A suction fan of 70 mm diameter turns at 20,000 rpm just above the floor of a window robot, and its blades need closing on the floor side. With the floor's upper face as datum, a fixed inlet lip stands 3 mm high round the axis, 31.5 mm across outside; the moulded impeller's nine curved blades, of glass-filled PBT and 1.2 mm thick at their edges, reach down to 3.4 mm. Seen from above, their centre lines sweep 55 degrees anticlockwise, against the fan's turning, from 18.7 to 33.2 mm radius, on an arc that passes 25.95 mm radius at 31.9 degrees. Wet air at up to 60 °C passes through, the finished wheel must be balanced to G6.3, and 30,000 are needed a year.

Any gap over the blades would leak pressure, so this disc is joined to them for good. I mould it in PBT-GF30, the same as the impeller, so the two weld ultrasonically and stretch alike. At a tip speed of 73 m/s the stress at the eye is about 7 MPa, which 1.4 mm of thickness carries easily.

Nine grooves follow the blades but are only 0.8 mm wide. Each blade shears 0.2 mm a side into its groove as it is welded, and a wider mouth 0.2 mm deep leads it in.

The eye is 32.6 mm across and has a neck that reaches down to 1 mm above the floor. It overlaps the fixed lip with about 0.6 mm between them, so little air slips back.

A rim under the disc, 67 mm across, 2 wide and 1 high, is stock to be trimmed for balance. Cutting there touches neither weld nor blades.

The part in CadQuery (millimetres):

```python
"""Impeller shroud. Its grooves are narrower than the blades, which shear into them as they are welded. The rim underneath is stock for balancing. The floor's upper face lies at z = 5."""

import math
import cadquery as cq

RIB = 1.2
DRAFT = 1
IMPELLER_D, EYE_D, BLADES, BLADE_T, BLADE_SWEEP = 70, 32.6, 9, 1.2, 55
NECK_Z = 6
SHROUD_Z = 7.6
BLADE_Z = 8.4
DISC_WALL = 1.4
WELD_SHEAR, BALANCE_RIM = 0.2, (67, 2, 1)  # a side, on the blades' tips; outside, width and height of the rim that balancing trims


def polar(r, angle):
    return r * math.cos(math.radians(angle)), r * math.sin(math.radians(angle))


def blade(thickness, z0, z1):
    """Backward-curved blade, from z0 to z1, for a fan that turns clockwise seen from above."""
    inner, outer = EYE_D / 2 + 2.4, IMPELLER_D / 2 - 1.8
    spine = [polar(inner, 0), polar((inner + outer) / 2, 0.58 * BLADE_SWEEP), polar(outer, BLADE_SWEEP)]
    arc = cq.Edge.makeThreePointArc(*[cq.Vector(x, y, 0) for x, y in spine])
    center, radius = arc.arcCenter(), arc.radius()

    def side(offset):
        k = 1 + offset / radius
        return [(center.x + k * (x - center.x), center.y + k * (y - center.y)) for x, y in spine]

    a, b = side(thickness / 2), side(-thickness / 2)
    return (
        cq.Workplane("XY", origin=(0, 0, z0))
        .moveTo(*a[0])
        .threePointArc(a[1], a[2])
        .tangentArcPoint(b[2], relative=False)
        .threePointArc(b[1], b[0])
        .tangentArcPoint(a[0], relative=False)
        .close()
        .extrude(z1 - z0)
    )


top, (rim_d, rim_w, rim_h) = SHROUD_Z + DISC_WALL, BALANCE_RIM

disc = cq.Workplane("XY", origin=(0, 0, SHROUD_Z)).circle(IMPELLER_D / 2).extrude(DISC_WALL)
rim = (
    cq.Workplane("XY", origin=(0, 0, SHROUD_Z - rim_h))
    .circle(rim_d / 2)
    .circle(rim_d / 2 - rim_w)
    .extrude(rim_h)
)
neck = (
    cq.Workplane("XY", origin=(0, 0, NECK_Z))
    .circle(EYE_D / 2 + RIB)
    .extrude(SHROUD_Z - NECK_Z, taper=-DRAFT)
)
eye = cq.Workplane("XY", origin=(0, 0, NECK_Z)).circle(EYE_D / 2).extrude(top - NECK_Z, taper=-DRAFT)
shroud = disc.union(rim).union(neck).cut(eye)

groove = blade(BLADE_T - 2 * WELD_SHEAR, BLADE_Z, top)
lead_in = blade(BLADE_T + 0.04, top - 0.2, top)  # leads the blades in
for i in range(BLADES):
    angle = i * 360 / BLADES
    shroud = shroud.cut(groove.rotate((0, 0, 0), (0, 0, 1), angle))
    shroud = shroud.cut(lead_in.rotate((0, 0, 0), (0, 0, 1), angle))

result = shroud
```
